- Fixed right half of a drone's tailplane, pulled off for transport; 500 a year.
- Datum: inner end, and the leading edge there.
- A plastic rib, 6 thick, is glued over the whole inner end. Sleeve, latch, pin and plug pass through it.
- Symmetric section, 182 x 19 at the inner end; 170 x 14 at the tip, 211 out, with the trailing edge straight.
- Air load: up to 12 N.
- A carbon sleeve, 8 across, lies 42 aft and reaches 170 out. A 4 mm pin, ground to 3.9, slides in at 110 aft, 30 deep.
- A sprung latch, 10 wide, lies 62 aft and reaches 46 out. A finger releases it from below.
- Elevator from 12 out to the tip, hinged 132 aft. Hinge pegs, 3 across, at 55 and 185.
- Servo bay, opened from below: 109 to 165 out, 50 to 102 aft. The pushrod runs aft from it to the elevator, 150 out.
- The servo's lead runs 84 aft to a plug, 12 x 6, at the inner end. A coupling in it, 24 x 10 x 4, lies 78 to 102 out and is unplugged from below.

With 12 N on a half only 211 mm long, hollow cells would save little and complicate the mould, so I make this a solid piece of steam-moulded foam, parted on the chord plane.

All but the pin and the hinge pegs enters from below: the sleeve's groove, the latch's way with finger room round its button, the servo pocket and a 4 mm groove for the lead, with a recess for its coupling. Nothing then blocks the lower mould half, and the upper skin stays unbroken. Square walls, up to 13 mm deep here, would drag on the mould and tear, so all these pockets and grooves have 2 degrees of draft: each keeps its size at the roof and opens downward, by 0.5 mm a side at the deepest. That leaves the servo's frame a seat 2.6 mm wide. The sleeve lies on the chord plane, and a foam strip can close its groove.

The single round sleeve can't stop the half from pitching; the pin, 68 mm behind it, does. Its 4.1 mm hole and the hinge holes run along the parting plane and are drilled after moulding. The rear wall clears the elevator's round nose by 0.8 mm.

The model, in CadQuery:

```python
"""Right tailplane, built as the left one and mirrored.

x = 0 is the drone's middle: the inner end lies at x = -70, and the leading edge there at y = 680. y runs aft, and z up from the chord plane.
"""

import math
import cadquery as cq

FAR = 130  # reach of a cut that runs out past the trailing edge
GAP = 0.2  # glue gap round what is let into foam
SLIDE = 0.1  # the pin's hole is drilled this much over the pin's nominal size
DRAFT = 2  # degrees, of the walls of pockets and grooves in moulded foam
TAIL_Y = 862
THICK = 29
EDGE_T = 3  # trailing edges are as thin as foam fills
RIB_H = 6
STUB_X = 58
TAIL_CHORD = 182
TAIL_THICK = 19
TAIL_ROOT_X = STUB_X + RIB_H
TAIL_X = (TAIL_ROOT_X + RIB_H, 281)
TAIL = [(TAIL_X[0], TAIL_Y - TAIL_CHORD, TAIL_CHORD, TAIL_THICK), (TAIL_X[1], TAIL_Y - 170, 170, 14)]
TUBE_WALL = 1
GROOVE_W = 6
TAIL_SPAR_Y, TAIL_SPAR_D, TAIL_SPAR_END, TAIL_LATCH_Y = 722, 6, 240, 742
TAIL_PIN_Y, TAIL_PIN_D, TAIL_PIN_END = 790, 4, 100
LATCH_W = 10
LATCH_ARM = 42
LATCH_FOOT = 16
CATCH_H = 8
BUTTON_X = (17, 27)
FINGER = 5
ELEVATOR_Y, ELEVATOR_X, ELEVATOR_HINGES, ELEVATOR_HORN = 812, (82, TAIL_X[1]), (125, 255), 216
HINGE_GAP = 0.8
HINGE_PEG_D = 3
HINGE_PEG_L = 20
SERVO_Z = -3
LEAD_Y = -48
COUPLING, COUPLING_X = (24, 10, 4), -56  # the servo's own plug, in an open recess beside its cover
HORN_SEAT = -4
SERVO_W = 13
SERVO_X = -13
COVER_X = (-37, 19)
COVER_Y = (-82, -30)
COVER_T = 1.5
COVER_LAP = 3
FRAME_T = 2
COVER_Z = SERVO_Z - SERVO_W / 2
FAIRING_X = (-7, 10)
LINKAGE_X = (FAIRING_X[0] + COVER_T, FAIRING_X[1] - COVER_T)
SERVO_PLUG = (12, 6, 8)


def slab(x, y, z, draft=DRAFT):
    """A block between two limits on each axis. It has these limits at its roof, and widens downward by the draft."""
    w, l, h = x[1] - x[0], y[1] - y[0], z[1] - z[0]
    lean = h * math.tan(math.radians(draft))
    return (
        cq.Workplane("XY", origin=(sum(x) / 2, sum(y) / 2, z[0]))
        .rect(w + 2 * lean, l + 2 * lean)
        .extrude(h, taper=draft)
    )


def about(middle, size):
    return middle - size / 2, middle + size / 2


def rod_along_x(x, y, z, d):
    return cq.Workplane("YZ", origin=(x[0], y, z)).circle(d / 2).extrude(x[1] - x[0])


def station(stations, x):
    """Leading edge, chord and thickness at x."""
    root, tip = stations
    return [a + (b - a) * (x - root[0]) / (tip[0] - root[0]) for a, b in zip(root[1:], tip[1:])]


def ordinate(y, edge, chord, thick):
    """Half thickness of the symmetric NACA four-digit aerofoil at y."""
    s = max((y - edge) / chord, 0)
    return 5 * (thick - 0.3 * EDGE_T) * (0.2969 * math.sqrt(s) - 0.126 * s - 0.3516 * s ** 2 + 0.2843 * s ** 3 - 0.1036 * s ** 4) + s * EDGE_T / 2


def aerofoil(edge, chord, thick):
    """The section's points, on a plane whose x runs aft."""
    ys = [(edge + chord * (1 - math.cos(math.pi * k / 24)), math.copysign(1, k)) for k in range(-12, 13)]
    return [(y, way * ordinate(y, edge, chord, thick)) for y, way in ys]


def panel_skin(stations):
    root, tip = stations
    knots = [float(k) for k in range(25)]
    return (
        cq.Workplane("YZ", origin=(root[0], 0, 0))
        .spline(aerofoil(*root[1:]), parameters=knots)
        .close()
        .workplane(offset=tip[0] - root[0])
        .spline(aerofoil(*tip[1:]), parameters=knots)
        .close()
        .loft(ruled=True)
    )


TAIL_CATCH = STUB_X


def cut_latch_way(body, catch, y):
    """Room for the latch's arm and foot, and for a finger on its button."""
    width = about(y, LATCH_W + 2 * GAP)
    return (
        body
        .cut(slab((catch, catch + LATCH_ARM), width, (-THICK, 1.5)))  # its roof stops the arm
        .cut(slab((catch + LATCH_ARM, catch + LATCH_ARM + LATCH_FOOT), width, (-THICK, CATCH_H / 2)))
        .cut(slab((catch + BUTTON_X[0] - FINGER, catch + BUTTON_X[1] + FINGER), about(y, LATCH_W + 2 * FINGER), (-THICK, 0)))
    )


def coupling_recess(horn, hinge_y):
    return (horn + COUPLING_X - COUPLING[0] / 2 - 2, horn + SERVO_X), about(hinge_y + LEAD_Y, COUPLING[1] + 1)


def cut_servo_bay(body, horn, hinge_y):
    """A flat seat for the servo's frame, the pocket above it, and the recess for its plug."""
    x, y, seat = [horn + v for v in COVER_X], [hinge_y + v for v in COVER_Y], COVER_Z + FRAME_T
    return (
        body
        .union(slab(x, y, (seat, -1), draft=0))
        .cut(slab((x[0] - GAP, x[1] + GAP), (y[0] - GAP, y[1] + GAP), (-THICK, seat)))
        .cut(slab((x[0] + COVER_LAP, x[1] - COVER_LAP), (y[0] + COVER_LAP, y[1] - COVER_LAP), (-THICK, COVER_Z + SERVO_W + GAP)))
        .cut(slab([horn + v for v in LINKAGE_X], (y[0] + COVER_LAP, hinge_y), (-THICK, HORN_SEAT - 1)))  # pushrod
        .cut(slab(*coupling_recess(horn, hinge_y), (-THICK, COUPLING[2] / 2)))
    )


def cove_y(stations, hinge_y, x):
    return hinge_y - ordinate(hinge_y, *station(stations, x)) - HINGE_GAP


def cut_cove(body, stations, hinge_y, span):
    """The cut-out that a control surface swings in."""
    x0, x1 = span[0] - 1, span[1] + 1
    outline = [(x0, cove_y(stations, hinge_y, x0)), (x1, cove_y(stations, hinge_y, x1)), (x1, hinge_y + FAR), (x0, hinge_y + FAR)]
    return body.cut(cq.Workplane("XY").polyline(outline).close().extrude(THICK, both=True))


def cut_spar_groove(body, x, y, d):
    return body.cut(rod_along_x(x, y, 0, d)).cut(slab(x, about(y, d), (-THICK, 0)))


def cut_cove_holes(body, stations, hinge_y, hinges):
    for x in hinges:
        y = cove_y(stations, hinge_y, x) + 0.1
        depth = y - hinge_y + HINGE_PEG_L + 0.5
        body = body.cut(cq.Workplane("XZ", origin=(x, y, 0)).circle(HINGE_PEG_D / 2).extrude(depth))
    return body


def tailplane_blank():
    tail = panel_skin(TAIL)
    tail = cut_cove(tail, TAIL, ELEVATOR_Y, ELEVATOR_X)
    tail = cut_servo_bay(tail, ELEVATOR_HORN, ELEVATOR_Y)
    tail = cut_spar_groove(tail, (TAIL_X[0], TAIL_SPAR_END), TAIL_SPAR_Y, TAIL_SPAR_D + 2 * TUBE_WALL)
    tail = tail.cut(slab((TAIL_X[0], ELEVATOR_HORN), about(ELEVATOR_Y + LEAD_Y, GROOVE_W - 2), (-THICK, 1.5)))
    tail = tail.cut(slab((TAIL_X[0], TAIL_X[0] + 6), about(ELEVATOR_Y + LEAD_Y, SERVO_PLUG[0] + 1), (-THICK, SERVO_PLUG[1] / 2 + 0.5)))
    return cut_latch_way(tail, TAIL_CATCH, TAIL_LATCH_Y)


def make_left_tailplane():
    tail = cut_cove_holes(tailplane_blank(), TAIL, ELEVATOR_Y, ELEVATOR_HINGES)
    return tail.cut(rod_along_x((TAIL_X[0], TAIL_PIN_END + 1), TAIL_PIN_Y, 0, TAIL_PIN_D + SLIDE))


piece = make_left_tailplane()

result = piece.mirror("YZ")
```
